One half of a pool robot's front brush gets its drive through this gear. Count z outward from the inner face of the driving wheel.

The wheel's ring has 78 inner teeth, module 1.5, 20 degrees, shift 0.3, from z 0 to 8, with a web at 8. Your axis lies 49.5 from the wheel's and should turn 6.5 times as fast; allow 0.25 backlash in all, half of it on your side. A plain bush of 14 bore runs from z -13.8 to -1.8, with a flange 22 across and 1 thick at the wheel's end.

The brush ends in a hexagon socket, 11.4 across flats at its mouth at z -16, narrowing by half a degree per side to its floor at -31. A 3.5 mm screw from the wheel's side, with a 6.7 mm head, goes into the socket's floor. The brush takes 0.3 N m; if it jams, the motor can put 1 N m on it. Wet and gritty. We need 40,000 a year.

A ratio of 6.5 to 78 teeth gives 12. The shift of 0.3 keeps them free of undercut. A jam is the worst case: 1 N m at 9 mm radius is 111 N on one tooth, about 35 MPa over 7.1 mm of width. Glass-filled PBT takes that and hardly swells in water.

Gear, journal and coupling are one moulding, so nothing between them can work loose. The journal runs in the bush at 13.8 mm by the collar and, for draft, tapers to 13.5 mm at the far end, so its play grows from 0.2 to 0.5 mm. The collar, behind the teeth, sets 0.3 mm of end play. Past the bush it becomes a hexagon, 11.2 across flats, tapered like its socket, so it slides in easily.

The screw's head sits in a 7 mm well that runs down the middle to a 3 mm floor. The well also keeps the walls even. In the hollow hexagon 1 N m makes about 5 MPa. Two mould pins meet in the screw hole, and the gate is on the hexagon's end, away from the teeth.

CAD program (build123d, mm):

```python
"""Brush gear."""

import math
from build123d import *

DRAFT = 0.6
CLEAR = 3.9
WHEEL_X = 149
MODULE = 1.5
PINION_TEETH = 12
SHIFT = 0.3
BACKLASH = 0.25
GEAR_W = 8
HEX, GEAR_X = 12, 147.5
GEAR_BUSH = (14, 16, 12, 22, 1)
HEX_FLOOR_X = 118
HUB_NOSE_X = 133


def tan(degrees):
    return math.tan(math.radians(degrees))


def polar(r, degrees, centre=(0, 0)):
    return centre[0] + r * math.cos(math.radians(degrees)), centre[1] + r * math.sin(math.radians(degrees))


def post(x, y, root, tip, d, draft=DRAFT):
    """A drafted round boss or core along z, d across at its tip."""
    h = abs(tip - root)
    return Solid.make_cone(d / 2 + h * tan(draft), d / 2, h, Plane((x, y, root), z_dir=(0, 0, tip - root)))


def pin(x, y, z0, z1, d):
    return Solid.make_cylinder(d / 2, abs(z1 - z0), Plane((x, y, min(z0, z1))))


def involute(teeth, root, tip, thicker):
    """A spur gear's outline with a tooth on its x axis, thicker by so much than the shifted standard tooth."""
    pitch = MODULE * teeth / 2
    base = pitch * math.cos(math.radians(20))
    roll = lambda r: math.tan(math.acos(base / r)) - math.acos(base / r)
    half = lambda r: math.degrees((math.pi * MODULE / 2 + 2 * SHIFT * MODULE * tan(20) + thicker) / 2 / pitch + roll(pitch) - roll(max(r, base)))
    start, edges = max(base, root), []
    for k in range(teeth):
        a = k * 360 / teeth
        flank = lambda s, at=a: [polar(r, at + s * half(r)) for r in (start, (start + tip) / 2, tip)]
        gap = [flank(1)[0], *([polar(root, a + half(root) + 1), polar(root, a + 360 / teeth - half(root) - 1)] if root < base else []), flank(-1, a + 360 / teeth)[0]]
        edges += [Edge.make_three_point_arc(*flank(-1)), Edge.make_line(flank(-1)[2], flank(1)[2]), Edge.make_three_point_arc(*flank(1)[::-1]), *(Edge.make_line(p, q) for p, q in zip(gap, gap[1:]))]
    return Face(Wire(edges))


def pinion_outline():
    pitch = MODULE * PINION_TEETH / 2
    return involute(PINION_TEETH, pitch + (SHIFT - 1.25) * MODULE, pitch + (SHIFT + 0.95) * MODULE, -BACKLASH / 2)


def shank(d, face, top):
    """A hollow journal, for a bush of bore d, from a face to a hexagon end for the brush; z = 0 is the wheel's inner face."""
    floor, neck = HEX_FLOOR_X - WHEEL_X, HUB_NOSE_X + 0.5 - WHEEL_X
    with BuildPart() as part:
        with BuildSketch(Plane.XZ):
            Polygon((0, neck), (d / 2 - 0.55, neck), (d / 2 - 0.25, neck + 0.8), (d / 2 - 0.11, face), (0, face), align=None)
        revolve(axis=Axis.Z)
        with BuildSketch(Plane.XY.offset(neck)):
            RegularPolygon(HEX / 2 - 0.4, 6, major_radius=False)
        extrude(amount=floor - neck, taper=0.5)
    return part.part, [post(0, 0, top, floor + 3, 7, 0.5), pin(0, 0, floor, floor + 4, CLEAR)]


def pinion_teeth():
    """A collar stands them off their bush, whose flange so lies well clear of the front wheel's ring of teeth."""
    return Solid.extrude(pinion_outline(), (0, 0, GEAR_W - 0.9)) + pin(0, 0, GEAR_X - WHEEL_X, 0, GEAR_BUSH[1] + 0.2)


journal, holes = shank(GEAR_BUSH[0], GEAR_X - WHEEL_X, GEAR_W)
with BuildPart() as gear:
    add([pinion_teeth(), journal])
    add(holes, mode=Mode.SUBTRACT)

result = gear.part
```
